Between a robot's wrist reducer and whatever tool the customer hangs on it goes an adapter.

- Reducer side: the turning output is 135 mm across, with six M10 threads on a 104 mm circle. Round it is a fixed case, 160 mm across, whose face lies 8 mm behind the output's face.
- Tool side: ISO 9409-1-125, that is, six M10 threads on 125 mm and a centring bore of 80 mm. A 10 mm dowel on the same 125 mm circle sets the angle.
- Tools bring screws that need 16 mm of thread. They are changed often.
- The tool's face must be flat, with no screw heads on it.
- Load: tool and cartons weigh 120 kg, and the wrist turns them with up to 780 N m.
- 150 a year, and each must run true to the wrist.

Two bolt circles, 104 and 125 mm, lie close together, so the angles matter. I turn the tool's threads 15° from the reducer's screws, and the dowel too. The 18 mm counterbores then keep 4 mm of steel to both.

The flange is 24 mm thick and 160 across. A 3 mm recess of 135 mm takes the reducer's output and centres the piece. Its rim stays 5 mm clear of the fixed case. At the threads 21 mm remains, enough for 16 mm of screw. The fixing screws sink 11 mm into the tool's face and clamp through the other 10.

Friction carries the torque: six screws x 45 kN x 0.15 x 0.052 m is about 2,100 N m, against 780.

It is turned from hollow bar, because the 80 mm bore runs right through, and bore and recess come out true to each other. C45 holds its threads better than mild steel when tools change often. Holes follow in a jig, counterbores on the mill.

CAD program (build123d, mm):

```python
"""Tool flange: the tool's face lies on z = 0, and the reducer's output seats on z = 21."""

import math
from collections import namedtuple
from build123d import *

CLEAR = {3: 3.4, 4: 4.5, 5: 5.5, 6: 6.6, 8: 9, 10: 11, 12: 13.5, 20: 22}
SINK = {6: (11, 6.5), 8: (15, 9), 10: (18, 11), 12: (20, 13)}  # counterbore and its depth
LEAD_IN = 1  # chamfer on pilots and seats
DOWEL = 10


def circle_of(diameter, count, start=0):
    return [polar(diameter / 2, start + 360 * k / count) for k in range(count)]


Reducer = namedtuple("Reducer", "length outside pilot hub case flange circle count screw out_circle out_count out_screw bore ratio")
WRIST_REDUCER = Reducer(76, 190, 160, 135, (8, 65), (26, 45), 175, 16, 8, 104, 6, 10, 36, 105)


def output_holes(reducer):
    return circle_of(reducer.out_circle, reducer.out_count, 180 / reducer.out_count)


HUB_RECESS = 3
TOOL_FLANGE_D, TOOL_FLANGE_THICK, TOOL_PILOT, TOOL_SCREWS = 160, 24, (80, 6), circle_of(125, 6, 15)  # ISO 9409-1-125-6-M10
TOOL_DOWEL = [polar(62.5, 45)]
UP = (Align.CENTER, Align.CENTER, Align.MIN)


def at_level(points, z):
    return [(x, y, z) for x, y in points]


def bores(points, d, z0, z1):
    with Locations(*at_level(points, z0)):
        Cylinder(d / 2, z1 - z0, align=UP, mode=Mode.SUBTRACT)


def counterbores(points, screw, mouth, far):
    """Sunk holes for socket screws, from the face at mouth to the face at far."""
    bores(points, CLEAR[screw], *sorted((mouth, far)))
    bores(points, SINK[screw][0], *sorted((mouth, mouth + math.copysign(SINK[screw][1], far - mouth))))


def polygon(points, plane=Plane.XY):
    with BuildSketch(plane) as sketch:
        with BuildLine():
            Polyline(*points, close=True)
        make_face()
    return sketch.sketch


def half_section(outside, inside=None):
    """Outside and inside run from below to above, as (diameter, z)."""
    inside = inside or [(0, outside[0][1]), (0, outside[-1][1])]
    return polygon([(d / 2, z) for d, z in outside + inside[::-1]], Plane.XZ)


FLANGE_OUTSIDE = [(TOOL_FLANGE_D - 2 * LEAD_IN, 0), (TOOL_FLANGE_D, LEAD_IN), (TOOL_FLANGE_D, TOOL_FLANGE_THICK - LEAD_IN), (TOOL_FLANGE_D - 2 * LEAD_IN, TOOL_FLANGE_THICK)]
FLANGE_INSIDE = [(TOOL_PILOT[0] + 2 * LEAD_IN, 0), (TOOL_PILOT[0], LEAD_IN), (TOOL_PILOT[0], TOOL_FLANGE_THICK - HUB_RECESS), (WRIST_REDUCER.hub, TOOL_FLANGE_THICK - HUB_RECESS),
                 (WRIST_REDUCER.hub, TOOL_FLANGE_THICK - LEAD_IN), (WRIST_REDUCER.hub + 2 * LEAD_IN, TOOL_FLANGE_THICK)]

with BuildPart() as flange:
    revolve(half_section(FLANGE_OUTSIDE, FLANGE_INSIDE), Axis.Z)
    counterbores(output_holes(WRIST_REDUCER), 10, 0, TOOL_FLANGE_THICK)
    bores(TOOL_SCREWS, 10, 0, TOOL_FLANGE_THICK)
    bores(TOOL_DOWEL, DOWEL, 0, TOOL_FLANGE_THICK)

result = flange.part
```
